- Holds one motor of a small indoor quadcopter, shields its propeller at the sides, and joins both to the craft's frame. Owners replace it at home.
- Datum: the motor's axis, with z = 0 at the floor.
- Motor: can 7 mm across and 16 mm long, underside at z 3.8, put in from above. Two 0.6 mm leads leave the side of its brush cap, at z 4.6. They end in a plug, 3.3 x 1.25 mm in section and 3.6 mm long, which goes down through the cup and its floor before the motor.
- Propeller: 40 mm across, tips at z 23 to 24, nothing of it below z 21.
- Frame: a block that begins 24.2 mm from the axis, just outside the ring, and stands from z 9.8 to 17.8. In it is a pocket open below and toward the motor, 4.7 mm wide, with its ceiling at z 13.5 and its end 29.75 mm from the axis. A 1.4 mm screw goes up into it at 27.2 mm. The leads go on under the frame's arm at z 10.55.
- Loads: 0.19 N of thrust pulling the motor up; knocks and 1 m falls on the ring.
- 400,000 a year, in two-half moulds.

This piece meets the furniture first, so it should bend and spring back: injection-moulded polypropylene.

The ring is 48 mm outside and stands from z 16 to 24.3, so the blade tips turn inside its height, about 3 mm from its wall. Its wall is 0.95 mm at the foot and thins upward for release.

The motor drops into a cup with a 7.05 mm bore. Six ribs close that to 6.91 mm and grip the can. Two clips, 6.42 mm apart, snap over its upper edge and hold it against the thrust.

Three spokes carry the ring. Two are thin; the third is 4.4 mm wide and runs on as the tongue, 1.2 mm thick with a rib down each edge, and 0.15 mm short of the pocket's end. A channel under this spoke hides the leads, and two small ribs 1.1 mm apart pinch the pair, which is 1.2 mm wide.

CAD program (FreeCAD, mm):

```python
"""Guard."""

import math
import FreeCAD as App
import Part
from FreeCAD import Vector

SIDES = (1, -1)
DRAFT = 1
LEAD_IN = 0.3
MOTOR_L = 16
MOTOR_Z = 3.8
MOTOR_TOP = MOTOR_Z + MOTOR_L
RING_D, RING_WALL, RING_Z, RING_H, RIM_R, GUARD_DRAFT = 48, 0.95, 16, 8.3, 0.25, 0.8
CUP_D, CUP_NECK_D, CUP_FOOT_D = 9.4, 9.1, 8.7
CUP_Z, CUP_STEP_Z, CUP_NECK_Z = 3, 7, 16.4
CUP_LUG_H, CUP_LUG_SPAN = 0.5, 60  # the rim is level with the can, but for a lug at each clip
CUP_TOP = MOTOR_TOP + CUP_LUG_H
CUP_BORE, CUP_GRIP, CUP_FLOOR_HOLE = 7.05, 6.91, 4.6
GRIP_RIBS, GRIP_RIB_W, GRIP_TOP, GRIP_LEAD = 6, 0.5, 16, 2
CLIPS, CLIP_W, CLIP_GAP = 2, 1, 6.42  # they snap over the can, and take the thrust
SPOKE_Z, CRANK_FROM, CRANK_TO = 9.5, 14.5, 22
SPOKES, SPOKE_W, SPOKE_UP, SPOKE_DOWN = 3, 2.4, 0.3, 1
SPOKE_RIB_W, SPOKE_RIB_UP, SPOKE_DRAFT = 1, 0.9, 2
GUSSET_W, GUSSET_DOWN = 1.2, (3, 2.2, 2, 1)  # under the thin spokes: depth at the cup, both cranks and the ring
KNEE_H = 2.2  # it ties each thin spoke into the ring
FOOT_D, FOOT_H = 1.9, 2.6  # under the ring, at each thin spoke
ARM_W, CHANNEL_W = 4.4, 2.4
SADDLE_W, SADDLE_KNEE = 6.4, 3  # the ring stands on the wide spoke
WEB_UP, WEB_DOWN, CHANNEL_DOWN = 0.3, 1.2, 2.6
TONGUE_END, JOINT_R = 29.6, 27.2  # radii from the motor
TONGUE_RIB_W = 0.8
LEAD_SLOT_W = 1.8
DUCT_W, DUCT_R, DUCT_WALL = 1.5, 4.25, 0.8  # the leads slide down it as the motor goes in, and air passes the can
PINCH_GAP, PINCH_L, PINCH_W, SPOKE_PINCH_R = 1.1, 1.2, 0.8, 12.5  # ribs that pinch the leads in their channel
SCREW_CLEAR = 1.6
FRAME_TOP = 13.5
ARM_H = 3.7
ORIGIN, UP = Vector(0, 0, 0), Vector(0, 0, 1)


def tan(degrees):
    return math.tan(math.radians(degrees))


def both_sides(half):
    """A closed outline from the points of its left half."""
    return [*half, *((-x, *rest) for x, *rest in reversed(half) if x)]


def polygon(points):
    """A closed wire through the points."""
    return Part.makePolygon([*points, points[0]])


def outline(points):
    """A flat face with these corners."""
    return Part.Face(polygon(points))


def turned(points, angle=360):
    """A profile of (radius, z) points, revolved about the motor's axis."""
    return outline([Vector(r, 0, z) for r, z in points]).revolve(ORIGIN, UP, angle)


def plate(points, width, y=0):
    """An upright plate with an outline of (x, z) points, centred on y."""
    return outline([Vector(x, y - width / 2, z) for x, z in points]).extrude(Vector(0, width, 0))


def drafted(x0, x1, width, z0, z1, angle=DRAFT):
    """A block from z0 up to z1, that narrows by the draft."""
    wires = []
    for z in (z0, z1):
        d = (z - z0) * tan(angle)
        y = width / 2 - d
        wires.append(polygon([Vector(x0 + d, -y, z), Vector(x1 - d, -y, z), Vector(x1 - d, y, z), Vector(x0 + d, y, z)]))
    return Part.makeLoft(wires, True, True)


def leaning(d, z0, z1):
    """Two points (radius, z) of a round wall that narrows by the draft from z0 to z1."""
    return [(d / 2, z0), (d / 2 - abs(z1 - z0) * tan(DRAFT), z1)]


def crank(end, top=RING_Z):
    """The line that a spoke follows, as (radius, z): a thin one rises to the ring, the wide one to the frame."""
    return [(CUP_BORE / 2 + 0.3, SPOKE_Z), (CRANK_FROM, SPOKE_Z), (CRANK_TO, top), (end, top)]


def spoke(width, up, down, line, lean=SPOKE_DRAFT):
    """A cranked bar from up above its line to down below it, widest on that line."""
    heights = sorted({-down, min(up, 0), up})
    section = both_sides([(width / 2 - abs(h) * tan(lean), h) for h in heights])
    return Part.makeLoft([polygon([Vector(radius, y, z + h) for y, h in section]) for radius, z in line], True, True)


def gusset():
    line, wall = crank(RING_D / 2 - LEAD_IN), RING_D / 2 - RING_WALL / 2
    web = plate([*((r, z - SPOKE_DOWN / 2) for r, z in line[::-1]), *((r, z - down) for (r, z), down in zip(line, GUSSET_DOWN))], GUSSET_W)
    knee = plate([(CRANK_TO - KNEE_H / 2, RING_Z - KNEE_H / 2), (wall, RING_Z - SPOKE_DOWN / 2), (wall, RING_Z + KNEE_H + RING_WALL / 2)], GUSSET_W)
    foot = Part.makeCone(FOOT_D / 2 - 0.15, FOOT_D / 2, FOOT_H, Vector(RING_D / 2 - FOOT_D / 2 - 0.1, 0, RING_Z - FOOT_H))
    return web.fuse(knee).removeSplitter().fuse(foot).removeSplitter()


def saddle():
    """The ring's wall carried down to the wide spoke, with a knee on each of its flanges."""
    inner, wall = RING_D / 2 - RING_WALL, RING_D / 2 - RING_WALL / 2
    base, height = Vector(0, 0, FRAME_TOP), RING_Z - FRAME_TOP
    seat = Part.makeCylinder(RING_D / 2, height, base).cut(Part.makeCylinder(inner, height, base))
    seat = seat.common(Part.makeBox(SADDLE_W, SADDLE_W, height, Vector(inner - SADDLE_W / 2, -SADDLE_W / 2, FRAME_TOP)))
    knee = [(inner - SADDLE_KNEE, FRAME_TOP - WEB_DOWN), (wall, FRAME_TOP - WEB_DOWN / 2), (wall, RING_Z + SADDLE_KNEE / 2)]
    knees = [plate(knee, SPOKE_RIB_W, s * (ARM_W - SPOKE_RIB_W - LEAD_IN) / 2) for s in SIDES]
    return seat.multiFuse(knees).removeSplitter()


def tongue_ribs():
    """They carry the wide spoke's flanges on into the block, as deep as the arm."""
    top, depth = FRAME_TOP - WEB_DOWN, ARM_H - WEB_DOWN
    side = plate([(CRANK_TO, top), (CRANK_TO - 1.5 * depth, top - depth), (JOINT_R, top - depth), (TONGUE_END - 2 * LEAD_IN, top)], 2 * ARM_W)
    half = [(TONGUE_RIB_W / 2 - depth * tan(GUARD_DRAFT), top - depth), (TONGUE_RIB_W / 2, top)]
    ribs = []
    for s in SIDES:
        y = s * (ARM_W - TONGUE_RIB_W) / 2
        rib = outline([Vector(0, y + v, z) for v, z in both_sides(half)]).extrude(Vector(TONGUE_END, 0, 0))
        ribs.append(rib.common(side))
    return ribs


def make_guard():
    outer, inner, lean = RING_D / 2, RING_D / 2 - RING_WALL, RING_H * tan(GUARD_DRAFT)
    # ring
    ring = turned([(inner, RING_Z), (outer, RING_Z), (outer - lean, RING_Z + RING_H), (inner + lean, RING_Z + RING_H)])
    rim = [e for e in ring.Edges if isinstance(e.Curve, Part.Circle) and e.CenterOfMass.z > RING_Z + RING_H - 0.01]
    ring = ring.makeFillet(RIM_R, rim)
    # motor cup
    foot_r = leaning(CUP_FOOT_D, CUP_STEP_Z, CUP_Z)[1][0]
    cup = turned([(0, CUP_Z), (foot_r - LEAD_IN, CUP_Z), *leaning(CUP_FOOT_D, CUP_STEP_Z, CUP_Z + LEAD_IN)[::-1],
                  leaning(CUP_D, SPOKE_Z, CUP_STEP_Z)[1], *leaning(CUP_D, SPOKE_Z, CUP_NECK_Z),
                  *leaning(CUP_NECK_D, CUP_NECK_Z, CUP_TOP), (0, CUP_TOP)])
    lug = App.Rotation(UP, 90 - CUP_LUG_SPAN / 2).multVec(Vector(CUP_D, 0, 0))
    gap = outline([Vector(0.5, 0, MOTOR_TOP), Vector(lug.x, -lug.y, MOTOR_TOP), Vector(CUP_D, 0, MOTOR_TOP), Vector(lug.x, lug.y, MOTOR_TOP)])
    gap = gap.extrude(Vector(0, 0, CUP_LUG_H))
    for i in range(CLIPS):
        cup = cup.cut(gap.rotated(ORIGIN, UP, i * 360 / CLIPS))
    duct_x = DUCT_WALL + LEAD_IN
    duct = drafted(duct_x, duct_x + DUCT_R, DUCT_W + 2 * (DUCT_WALL + LEAD_IN), SPOKE_Z, MOTOR_TOP, GUARD_DRAFT)
    guard = cup.fuse(duct).removeSplitter().fuse(ring)
    # two thin spokes, and the wide one whose tongue goes into the frame
    thin = [
        spoke(SPOKE_W, SPOKE_UP, SPOKE_DOWN, crank(outer - 0.3)),
        spoke(SPOKE_RIB_W, SPOKE_RIB_UP, 0, crank(outer - 0.5)),
        gusset(),
    ]
    for bar in thin:
        guard = guard.multiFuse([bar.rotated(ORIGIN, UP, i * 360 / SPOKES) for i in range(1, SPOKES)]).removeSplitter()
    guard = guard.fuse(spoke(ARM_W, WEB_UP, CHANNEL_DOWN, crank(outer - 0.4, FRAME_TOP))).removeSplitter()
    guard = guard.fuse(saddle()).removeSplitter()
    guard = guard.cut(spoke_channel()).removeSplitter()
    half = [(ARM_W / 2, inner), (ARM_W / 2, TONGUE_END - 0.5), (ARM_W / 2 - 0.5, TONGUE_END)]
    tongue = outline([Vector(x, y, FRAME_TOP - WEB_DOWN) for y, x in both_sides(half)]).extrude(Vector(0, 0, WEB_DOWN))
    tongue = tongue.cut(Part.makeCylinder(SCREW_CLEAR / 2, WEB_DOWN, Vector(JOINT_R, 0, FRAME_TOP - WEB_DOWN)))
    guard = guard.fuse(tongue).removeSplitter()
    guard = guard.multiFuse(tongue_ribs()).removeSplitter()
    pinches = [Part.makeBox(PINCH_L, PINCH_W, CHANNEL_DOWN - WEB_DOWN / 2,
                            Vector(SPOKE_PINCH_R - PINCH_L / 2, s * (PINCH_GAP + PINCH_W) / 2 - PINCH_W / 2, SPOKE_Z - CHANNEL_DOWN))
               for s in SIDES]
    guard = guard.multiFuse(pinches).removeSplitter()
    # bore with a ledge, grip ribs, two clips and the duct; slot for the leads
    guard = guard.cut(cup_bore())
    guard = guard.cut(Part.makeCylinder(CUP_FLOOR_HOLE / 2, MOTOR_Z - CUP_Z, Vector(0, 0, CUP_Z)))
    return guard.cut(lead_slot()).removeSplitter()


def spoke_channel():
    line = [(CUP_D / 2 + 0.1, SPOKE_Z), *crank(RING_D / 2, FRAME_TOP)[1:]]
    return spoke(CHANNEL_W, -WEB_DOWN, CHANNEL_DOWN + 1, line, -DRAFT)


def lead_slot():
    return drafted(CUP_D / 2 - 3, CUP_D / 2 + 1, LEAD_SLOT_W, CUP_Z, SPOKE_Z - WEB_DOWN)


def cup_bore():
    mouth = CUP_BORE / 2 + (CUP_TOP - MOTOR_Z) * tan(GUARD_DRAFT)
    bore = turned([(0, MOTOR_Z), (CUP_BORE / 2, MOTOR_Z), (mouth, CUP_TOP), (0, CUP_TOP)])
    grip = [(mouth, GRIP_TOP + GRIP_LEAD), (CUP_GRIP / 2, GRIP_TOP)]
    clip = [(CUP_D / 2, CUP_TOP), (mouth - 0.1, CUP_TOP), (CLIP_GAP / 2, MOTOR_TOP + 0.1), (CUP_GRIP / 2, MOTOR_TOP - 0.15)]
    for top, count, width in ((grip, GRIP_RIBS, GRIP_RIB_W), (clip, CLIPS, CLIP_W)):
        span = math.degrees(2 * width / CUP_GRIP)
        one = turned([(CUP_GRIP / 2, MOTOR_Z), (CUP_D / 2, MOTOR_Z), *top], span)
        for i in range(count):
            bore = bore.cut(one.rotated(ORIGIN, UP, 90 - span / 2 + i * 360 / count))
    foot = SPOKE_Z - WEB_DOWN
    return bore.fuse(drafted(0, DUCT_R, DUCT_W, foot, CUP_TOP, -GUARD_DRAFT)).removeSplitter()


result = make_guard()
Part.show(result)
```
